Keep water and grit off the spindle nut of a free-running wheel hub, and let a mechanic take the cover off and refit it. Measure from the hub's outer end face.
- The aluminium hub has a 52 mm bore, 5 mm deep, ending on a shoulder that narrows to 46 mm.
- Inside, the nut is 32 mm across and the spindle stands 2 mm out of the hub. Neither turns with the hub.
- The wheel's centre hole is 62.2 mm. The wheel must come off with the cover in place.
- A tyre lever or broad screwdriver is the only tool at hand.
- There is no load but spray and a stray boot.
- Quantity: 400 a year.

No screws are needed for a cover this small; it can press into the hub. At 400 a year a drawn cap would need a die, so I turn it from 6061 bar. It is the same metal as the hub, so the fit doesn't change with heat.

The rim is 52.06 mm across for a light press, chamfered to start by hand, and its end seats on the shoulder. That stops the cap with its flange 2 mm off the hub, a gap for the lever once the wheel is off. If the flange touched the hub, the cap would have to be gouged out.

The flange is 59 mm across and passes the wheel's 62.2 mm hole. Inside, the bore is 40 mm, so 4 mm stays free round the nut, and the 2.5 mm roof clears the spindle's end by 5.5 mm. The outer edge is coned.

CAD program (CadQuery, mm):

```python
"""Dust cap."""

import cadquery as cq

HUB_NOSE = 29
DUST_CAP_FOOT = 24


def make_dust_cap():
    """It seats on its end; its flange stands 2 off the hub, for a lever.
    z runs outward from the wheel's middle plane; the hub's outer end face lies at z = 29."""
    foot, flange = DUST_CAP_FOOT, HUB_NOSE + 2
    # (radius, z) points of a round piece.
    points = [
        (20, foot),
        (25.5, foot),
        (26.03, foot + 0.5),
        (26.03, flange),
        (29.5, flange),
        (29.5, flange + 2),
        (23, 39),
        (0, 39),
        (0, 36.5),
        (18, 36.5),
        (20, 33),
    ]
    return cq.Workplane("XZ").polyline(points).close().revolve(360, (0, 0), (0, 1))


result = make_dust_cap()
```
